The long brush of a washing machine comes in two halves. Between them a shaft piece runs in a bearing and passes the drive from one half to the other.

Measured from the middle of the plate that carries the bearing, alike on both sides but for the bearing itself:
- Bearing bore 20, on one face of the plate, with its inner ring from 4.3 to 35.3, held to the shaft by its own set screw; the shaft must slide in by hand.
- Each half has a square aluminium tube that starts at 42, with a round seat of 20.25, 66 deep.
- An M6 bolt crosses each tube at 59.
- Torque: up to 17 N m, if the far half jams. Bending: about 7 N m from the brush's weight.
- 300 r/min, under constant spray.
- 40 needed a year.

Spray reaches this shaft all day, so it is stainless 303, passivated, with no coating to wear off in the bearing.

The bar is faced to 200 mm. Each end then sits 58 deep in its tube, well past the cross bolt, and leaves 8 at the bottom of the seat. The holes for the M6 bolts are 6.1, at 41 from each end, to keep the play in the drive small.

It is ground to 19.96 over its whole length. It slides through the bearing by hand and enters the tubes with about 0.3 of room.

Strength is no issue: 17 N m gives 11 MPa of shear in the plain section and 7 N m about 9 MPa of bending. A jam loads each side of a bolt with 17 N m / 20 mm = 850 N. Chamfers of 1 mm help assembly.

CAD program (OpenSCAD, mm):

```openscad
// Middle journal. It runs along z from one end at z = 0; the middle that the brief measures from lies at z = 100.

$fn = 96;

BRUSH_FROM = 42;
BRUSH_BOLT = 17;
JOURNAL_IN = 58;
JOURNAL_FIT = 19.96;

MIDDLE_JOURNAL_L = 2 * (BRUSH_FROM + JOURNAL_IN);

// A round piece from its half section, (radius, z).
module turned(points) {
    rotate_extrude()
        polygon(points);
}

function rod_profile(d, length) =
    [[0, 0], [d / 2 - 1, 0], [d / 2, 1], [d / 2, length - 1], [d / 2 - 1, length], [0, length]];

module cross_holes(heights) {
    for (z = heights)
        translate([0, 20, z])
            rotate([90, 0, 0])
                cylinder(d = 6.1, h = 40);
}

module journal(length, holes) {
    difference() {
        turned(rod_profile(JOURNAL_FIT, length));
        cross_holes(holes);
    }
}

journal(MIDDLE_JOURNAL_L, [JOURNAL_IN - BRUSH_BOLT, MIDDLE_JOURNAL_L - JOURNAL_IN + BRUSH_BOLT]);
```
